A valve's return spring is kept preloaded by a headed rod, so that it can be handled safely. This part seats the spring on the moving piston and catches the rod's head. Heights in mm from the piston's seat.

- Spring: Ø38 outside, Ø29 inside, ground ends, 440 to 821 N. Neighbouring springs stand 39 apart.
- Piston pin: Ø12 at the foot, 2° taper to height 9, then a cone to Ø7 at 11. The pack must hang on it unaided.
- Rod: Ø6, head Ø9.5 × 1.5. With the valve closed the head's underside is at 53.5. A loose pack may grow by 3 before the head is caught, and then pulls 410 N.
- When the valve opens, the piston moves up to 39.8 toward the rod, which stands still. The part that holds the rod's far end is then at 60.5.
- Greased air, -20 to +80 °C.
- 36,000 a year.

The rod's head has to travel inside this part for the whole stroke, so it becomes a flange with a long hollow stem. The head is caught 56.5 mm up. A 2.2 mm floor there makes the stem 58.7 mm long, and 1.8 mm is left at full opening for nylon to swell.

- The floor's hole is 6.4 mm. The head bears on π/4 × (9.5² - 6.4²) = 39 mm², so 410 N gives about 11 MPa, which PA6 holds.
- The bore starts at 12.2 mm and follows the pin's 2° for 9 mm, so the pack hangs straight. Above that it closes by only 0.6° and is still 10.6 mm wide at the floor, clear of the head.
- The flange is 37 mm across, 2 mm clear of the next one. Under the coil it is 1.8 mm thick. In a loose pack it must carry the preload to the stem, so it thickens to 3.1 mm there and blends in at R2.
- A 28.5 mm collar, 5 mm tall, centres the coil.

At 36,000 a year it is injection moulded.

CAD program (CadQuery, mm):

```python
"""Long retainer."""

import math
import cadquery as cq

CORE_DRAFT = 2
PISTON_PIN = (9, 11)
RETAINER_D, RETAINER_T, RETAINER_FLOOR, RETAINER_WALL = 37, 1.8, 2.2, 1.8
RETAINER_BORE, RETAINER_LEAD, RETAINER_DRAFT = 12.2, 0.8, 0.6
GUIDE_D, GUIDE_H = 28.5, 5
DISH_T, DISH_R = (3.1, 2.6), 2  # the flange carries a loose pack's preload: its thickness at the stem and at the guide, and its blend
LONG_L = 58.7
ROD_D = 6
ROD_HEAD = (9.5, 1.5)
ROD_PLAY = 0.4


def tan(degrees):
    return math.tan(math.radians(degrees))


def turned(profile):
    """A solid of revolution from (radius, height) corners."""
    return cq.Workplane("XZ").polyline(profile).close().revolve(360, (0, 0, 0), (0, 1, 0))


def retainer_bore(length, seat):
    """The bore's corners from the flange up: its seat has the draft of the pin."""
    floor, mouth = length - RETAINER_FLOOR, RETAINER_BORE / 2
    waist = mouth - seat * tan(CORE_DRAFT)
    return [(mouth - RETAINER_LEAD * tan(CORE_DRAFT), RETAINER_LEAD), (waist, seat), (waist - (floor - seat) * tan(RETAINER_DRAFT), floor)]


def retainer_hollow(length, hole, seat):
    """The inside of a retainer, as (radius, height) corners from the flange up."""
    return [(RETAINER_BORE / 2 + RETAINER_LEAD, 0), *retainer_bore(length, seat), (hole / 2, length - RETAINER_FLOOR), (hole / 2, length)]


def retainer(length, hole, seat):
    """A flange with a guide for the spring and a hollow stem for the connector."""
    stem, guide, lean = RETAINER_BORE / 2 + RETAINER_WALL, GUIDE_D / 2, GUIDE_H * tan(CORE_DRAFT)
    guide_in, guide_top = guide - 0.9 * RETAINER_WALL, RETAINER_T + GUIDE_H
    corner = retainer_bore(length, seat)[-1]  # under the floor, rounded as far as the connector's head leaves room
    part = turned([*retainer_hollow(length, hole, seat), (stem - (length - RETAINER_T) * tan(RETAINER_DRAFT), length), (stem, DISH_T[0]),
                   (guide_in, DISH_T[1]), (guide_in + lean, guide_top), (guide - lean, guide_top), (guide, RETAINER_T), (RETAINER_D / 2, RETAINER_T), (RETAINER_D / 2, 0)])
    for (r, z), radius in (((stem, DISH_T[0]), DISH_R), ((guide_in, DISH_T[1]), RETAINER_WALL / 2), (corner, round(corner[0] - (ROD_HEAD[0] + ROD_PLAY) / 2, 1))):
        part = part.edges("%CIRCLE").filter(lambda e: abs(e.radius() - r) + abs(e.Center().z - z) < 0.01).fillet(radius)
    return part


LONG_RETAINER = (LONG_L, ROD_D + ROD_PLAY, PISTON_PIN[0])

result = retainer(*LONG_RETAINER)
```
